- Closes the gear room of a small servo and bolts the servo to its bracket.
- Datum: centre of the lower rim, which is also the mounting plane; z up, x lengthwise.
- Bracket: rubber bushes of 4.4 mm on 49.5 x 10.
- Case below: rim 40.15 x 19.85, with locating tongues 0.4 thick and 0.6 high along its inner edge.
- Shaft bearing, 10 mm outside, 3 wide: x -10.2, z 8.1 to 11.1; up to 80 N sideways at stall, when the load pulls on a 10 mm arm at the shaft's end. The 5.95 mm shaft ends at z 16.9 and needs 4 mm free for a horn.
- Gear pins, 1.5 mm: x 0.9 and 10.35, tops at z 10.1. Their gears end at z 7.8 and must not lift.
- Largest wheels: 15.1 across at x 0.9, up to z 7.8; 16.6 across at x -10.2, up to z 4.6.
- Four 2 mm thread-forming screws rise 6.6 mm at x ±17.8, y ±7.7.
- Label: 10.4 x 16.2.
- Torque into the bracket: 0.39 N m. Yearly need: 200,000.

The ears and the bearing seat share one moulding, so the sideways load on the upper bearing reaches the bracket without crossing a seam. PA6-GF30 suits the thin walls and takes the screws' threads directly, in 1.7 mm pilots 7.4 mm deep.

- The bearing's outer ring is pressed into a 9.96 mm seat. A 0.2 mm relief keeps the inner ring free. A 12.4 mm boss under the roof gives the seat its wall. Two stepped rings outside cover the bearing and end at z 12.5, which leaves 4.4 mm of shaft.
- The pin sockets are 0.03 mm free, so the pins stay in the case below when this one is lifted. Their bosses end 0.1 mm above the gears and hold them down.
- The roof is raised only over the gears. A small round bump over the pin at x 0.9 leaves 0.9 mm above its socket; the lower roof would leave 0.5 mm.
- The ears are 2.5 mm thick with a sloping rib. Their holes are slotted outward, 2.6 mm wide.
- The label lies in a 0.15 mm recess.

CAD program (CadQuery, mm):

```python
"""Top case."""

import math
import cadquery as cq

CASE_L, CASE_W, CASE_R = 40.5, 20.2, 1.3  # at the foot of the case below, where the whole case is widest
DRAFT = 0.5  # degrees; the case narrows by it toward the top
WALL = 1.3
SKIN = 1.2  # roof
MIDDLE_H = 19.9
LEAN = MIDDLE_H * math.tan(math.radians(DRAFT))  # this part's rim lies this far inside that foot, on each side
TONGUE_T, TONGUE_H, TONGUE_PLAY = 0.4, 0.6, 0.1
TONGUE_SIDE, TONGUE_END = 30, 10  # lengths
LEAD_IN = 0.3
EDGE_R = 0.2
INSIDE_R = 0.4
PRESS, SLIP = 0.04, 0.03  # on the diameter: tight, and free
SCREW_X, SCREW_Y = 17.8, 7.7
PILOT_D = 1.7
PILOT_DEPTH = 7.4
CORNER_R = 2  # screw bosses
SCREWS = [(sx * SCREW_X, sy * SCREW_Y) for sx in (-1, 1) for sy in (-1, 1)]
SHOULDER_Z, STEP_Z, CROWN_Z, PAD_Z = 8.4, 8.8, 10.8, 11.2
STEP_IN = 0.55
ROUND_D, CROWN_W, CROWN_BLEND = 19.5, 17.7, 5
RINGS = ((13.2, 11.8), (11.2, 12.5))  # diameter, height
SHAFT_HOLE = 6.4
PAD_X0, PAD_X1, PAD_R = 1.7, 14.2, 0.4
BUMP_R, BUMP_BLEND, ARC_R = 2.1, 0.6, 6.2
LABEL_L = 10.4
LABEL_W = 16.2
LABEL_R = 0.8
LABEL_PLAY = 0.2
LABEL_X = (PAD_X0 + PAD_X1) / 2
LABEL_Z = PAD_Z - 0.15
PANEL_X, PANEL_L, PANEL_W, PANEL_DEPTH = 17.9, 2.2, 15.4, 0.08  # shallow field at the end of the roof
EAR_SPAN, EAR_W, EAR_T, EAR_R, EAR_ROOT_R = 54.3, 18.2, 2.5, 1.2, 0.4
MOUNT_L, MOUNT_W, MOUNT_D, MOUNT_SLOT = 49.5, 10, 4.4, 2.6  # mounting pattern of a standard-size servo
RIB_T, RIB_ROOT, RIB_TIP, RIB_R = 1.3, 1.8, 0.7, 0.3
MESH_2 = (0.3, 11, 52, 0.35, 0.06)  # gear 1 to gear 2
MESH_3 = (0.45, 10, 32, 0.25, 0.07)  # gear 2 to gear 3
MESH_4 = (0.6, 11, 26, 0.2, 0.09)  # gear 3 to the output
OUTPUT_X = -10.2
MIDDLE_X = OUTPUT_X + MESH_4[0] * (MESH_4[1] + MESH_4[2]) / 2
END_X = MIDDLE_X + MESH_2[0] * (MESH_2[1] + MESH_2[2]) / 2
THRUST_PLAY, TIP_ROOM = 0.1, 0.25  # at each end of a gear's hub; round its teeth
GEAR_1_Z = -2.8
GEAR_1_H = 2.7
GEAR_2_Z = -1.5
GEAR_2_H = 9.3
GEAR_3_Z = GEAR_1_Z + GEAR_1_H + THRUST_PLAY
GEAR_3_H = 7.8
PIN_D = 1.5
PIN_TOP, PIN_END_PLAY, PIN_BOSS = 10.1, 0.2, 4.2
END_BOSS = 3.4  # the upper boss of the end pin stays outside the teeth of gear 3
BEARING_D = 10
BEARING_W = 3
UPPER_BEARING_Z = 8.1
RELIEF_D, RELIEF_DEPTH = 8.4, 0.2  # clears the inner ring
SEAT_BOSS = 12.4


def level(z, x=0, y=0):
    return cq.Workplane("XY", origin=(x, y, z))


def disc(d, z, amount, angle=DRAFT, x=0, y=0):
    """A round boss or pocket that runs up or down from z and narrows away from it."""
    end_r = d / 2 - abs(amount) * math.tan(math.radians(angle))
    way = cq.Vector(0, 0, math.copysign(1, amount))
    return cq.Workplane(obj=cq.Solid.makeCone(d / 2, end_r, abs(amount), cq.Vector(x, y, z), way))


def rounded(prism, radius=INSIDE_R):
    """A drafted boss or pocket whose far end is rounded into its walls."""
    return prism.faces(">Z").edges().fillet(radius)


def rounded_rect(length, width, radius):
    return cq.Sketch().rect(length, width).vertices().fillet(radius).reset()


def outline(z, inset, height):
    """The case's outside, so far inside its widest line."""
    profile = rounded_rect(CASE_L - 2 * inset, CASE_W - 2 * inset, max(CASE_R - inset, 0.5))
    return level(z).placeSketch(profile).extrude(height, taper=DRAFT)


def room(z, inset, height, boss=CORNER_R):
    """The inside of a shell, with a screw boss in each corner."""
    profile = (
        cq.Sketch()
        .rect(CASE_L - 2 * (inset + WALL), 2 * (SCREW_Y - boss))
        .rect(2 * (SCREW_X - boss), CASE_W - 2 * (inset + WALL))
        .clean()
        .vertices("not(<X or >X or <Y or >Y)")
        .fillet(boss)
        .reset()
        .vertices("<X or >X or <Y or >Y")
        .fillet(2 * INSIDE_R)
        .reset()
    )
    return level(z).placeSketch(profile).extrude(height, taper=DRAFT)


def seat(d, z, depth, x=0, y=0, size=LEAD_IN):
    """The room of a round seat that runs up from z, with its lead-in."""
    mouth = cq.Solid.makeCone(d / 2 + size, d / 2, size, cq.Vector(x, y, z), cq.Vector(0, 0, 1))
    return level(z, x, y).circle(d / 2).extrude(depth).union(cq.Workplane(obj=mouth))


def tip_radius(module, teeth, shift):
    """Pinions that are shifted outward are topped, to keep a land on the tooth."""
    return module * (teeth / 2 + 1 + shift - 0.4 * max(shift, 0))


def wheel_room(mesh):
    """The diameter that a wheel needs to turn in."""
    module, _, teeth, shift, _ = mesh
    return 2 * (tip_radius(module, teeth, -shift) + TIP_ROOM)


def blend(circle_r, across, r):
    """Where a fillet between a circle and a line that passes its centre at a distance touches both.

    Gives the place along the line, then the point on the circle, along and across; all from the centre.
    """
    along = math.sqrt((circle_r + r) ** 2 - (across + r) ** 2)
    part = circle_r / (circle_r + r)
    return along, part * along, part * (across + r)


def crown(z, height, inset=0):
    """The raised roof over the gears: round about the shaft, straight to the end of the pad."""
    round_r = ROUND_D / 2 - inset
    x, y = PAD_X1 - inset, CROWN_W / 2 - inset
    r = PAD_R + inset / 2
    along, px, py = blend(round_r, y, CROWN_BLEND)
    body = (
        level(z)
        .moveTo(OUTPUT_X + along, -y)
        .lineTo(x - r, -y)
        .tangentArcPoint((x, r - y), relative=False)
        .lineTo(x, y - r)
        .tangentArcPoint((x - r, y), relative=False)
        .lineTo(OUTPUT_X + along, y)
        .tangentArcPoint((OUTPUT_X + px, py), relative=False)
        .threePointArc((OUTPUT_X - round_r, 0), (OUTPUT_X + px, -py))
        .tangentArcPoint((OUTPUT_X + along, -y), relative=False)
        .close()
        .extrude(height, taper=DRAFT)
    )
    return body.union(disc(2 * (ARC_R - inset), z, height, x=END_X))


def label_pad(z, height):
    """The pad under the label, with a round bump toward the shaft."""
    y = CROWN_W / 2
    along, py, px = blend(BUMP_R, 0, BUMP_BLEND)
    return (
        level(z)
        .moveTo(PAD_X0, -along)
        .lineTo(PAD_X0, PAD_R - y)
        .tangentArcPoint((PAD_X0 + PAD_R, -y), relative=False)
        .lineTo(PAD_X1 - PAD_R, -y)
        .tangentArcPoint((PAD_X1, PAD_R - y), relative=False)
        .lineTo(PAD_X1, y - PAD_R)
        .tangentArcPoint((PAD_X1 - PAD_R, y), relative=False)
        .lineTo(PAD_X0 + PAD_R, y)
        .tangentArcPoint((PAD_X0, y - PAD_R), relative=False)
        .lineTo(PAD_X0, along)
        .tangentArcPoint((PAD_X0 - px, py), relative=False)
        .threePointArc((PAD_X0 - BUMP_R, 0), (PAD_X0 - px, -py))
        .tangentArcPoint((PAD_X0, -along), relative=False)
        .close()
        .extrude(height, taper=DRAFT)
    )


wall_x = CASE_L / 2 - LEAN
top = rounded(outline(0, LEAN, SHOULDER_Z), EDGE_R)
top = top.union(rounded(outline(SHOULDER_Z, LEAN + STEP_IN, STEP_Z - SHOULDER_Z), EDGE_R))

# Ears, each with a sloping rib and two slotted holes
ears = level(0).placeSketch(rounded_rect(EAR_SPAN, EAR_W, EAR_R)).extrude(EAR_T, taper=2 * DRAFT)
top = top.union(rounded(ears, EDGE_R))
roots = cq.selectors.BoxSelector((-wall_x - 1, -1, EAR_T - 0.01), (wall_x + 1, 1, EAR_T + 0.01))
top = top.edges(roots).fillet(EAR_ROOT_R)
tip = EAR_SPAN / 2 - EAR_T * math.tan(math.radians(2 * DRAFT))
ribs = (
    cq.Workplane("XZ")
    .polyline(
        [
            (-tip, EAR_T - 1),
            (tip, EAR_T - 1),
            (tip, EAR_T + RIB_TIP),
            (wall_x - WALL / 2, EAR_T + RIB_ROOT),
            (WALL / 2 - wall_x, EAR_T + RIB_ROOT),
            (-tip, EAR_T + RIB_TIP),
        ]
    )
    .close()
    .extrude(RIB_T / 2, both=True)
    .edges()
    .filter(lambda e: e.BoundingBox().zmin > EAR_T and (e.Length() > RIB_T + 0.1 or abs(e.Center().x) > wall_x))
    .fillet(RIB_R)
)
top = top.union(ribs)
holes = (
    level(EAR_T)
    .rarray(MOUNT_L + MOUNT_D, MOUNT_W, 2, 2)
    .rect(MOUNT_D, MOUNT_SLOT)
    .extrude(-EAR_T, taper=2 * DRAFT)
)
for sx in (-1, 1):
    for sy in (-1, 1):
        holes = holes.union(disc(MOUNT_D, EAR_T, -EAR_T, 2 * DRAFT, sx * MOUNT_L / 2, sy * MOUNT_W / 2))
top = top.cut(holes)

# Crown, label pad and the two rings round the shaft
foot = SHOULDER_Z - 1
top = top.union(rounded(crown(foot, CROWN_Z - foot), EDGE_R))
top = top.union(rounded(label_pad(foot, PAD_Z - foot), EDGE_R))
for d, z in RINGS:
    top = top.union(rounded(disc(d, CROWN_Z, z - CROWN_Z, 2 * DRAFT, OUTPUT_X), EDGE_R))
label = rounded_rect(LABEL_L + 2 * LABEL_PLAY, LABEL_W + 2 * LABEL_PLAY, LABEL_R + LABEL_PLAY)
top = top.cut(level(PAD_Z, LABEL_X).placeSketch(label).extrude(LABEL_Z - PAD_Z))
panel = rounded_rect(PANEL_L, PANEL_W, PAD_R)
top = top.cut(level(STEP_Z, PANEL_X).placeSketch(panel).extrude(-PANEL_DEPTH))

# Gear room and the rebates for the tongues of the case below
top = top.cut(rounded(room(0, LEAN, STEP_Z - SKIN)))
top = top.cut(rounded(crown(0, CROWN_Z - SKIN, WALL)))
top = top.cut(disc(wheel_room(MESH_3) + EDGE_R, 0, UPPER_BEARING_Z, x=MIDDLE_X))
tongue_x, tongue_y = (size / 2 - LEAN - WALL + TONGUE_T / 2 for size in (CASE_L, CASE_W))
rebate_t, rebate_h = TONGUE_T + 2 * TONGUE_PLAY, TONGUE_H + 2 * TONGUE_PLAY
top = top.cut(
    level(0)
    .pushPoints([(0, tongue_y), (0, -tongue_y)])
    .rect(TONGUE_SIDE + 2 * TONGUE_PLAY, rebate_t)
    .extrude(rebate_h)
)
top = top.cut(
    level(0)
    .pushPoints([(-tongue_x, 0), (tongue_x, 0)])
    .rect(rebate_t, TONGUE_END + 2 * TONGUE_PLAY)
    .extrude(rebate_h)
)

# Seat of the upper bearing
ceiling = CROWN_Z - SKIN
top = top.union(disc(SEAT_BOSS, ceiling, UPPER_BEARING_Z - ceiling, 2 * DRAFT, OUTPUT_X))
top = top.cut(seat(BEARING_D - PRESS, UPPER_BEARING_Z, BEARING_W, OUTPUT_X))
for d, depth in ((RELIEF_D, BEARING_W + RELIEF_DEPTH), (SHAFT_HOLE, RINGS[-1][1] - UPPER_BEARING_Z)):
    top = top.cut(level(UPPER_BEARING_Z, OUTPUT_X).circle(d / 2).extrude(depth))

# Sockets of the gear pins, a slip fit, so that the pins stay in the case below; their bosses hold the gears down
for x, boss, gear_top in ((MIDDLE_X, PIN_BOSS, GEAR_3_Z + GEAR_3_H), (END_X, END_BOSS, GEAR_2_Z + GEAR_2_H)):
    boss_z = gear_top + THRUST_PLAY
    top = top.union(disc(boss, ceiling, boss_z - ceiling, 2 * DRAFT, x))
    top = top.cut(seat(PIN_D + SLIP, boss_z, PIN_TOP + PIN_END_PLAY - boss_z, x))

# Pilot holes of the case screws
for x, y in SCREWS:
    top = top.cut(seat(PILOT_D, 0, PILOT_DEPTH, x, y))

result = top
```
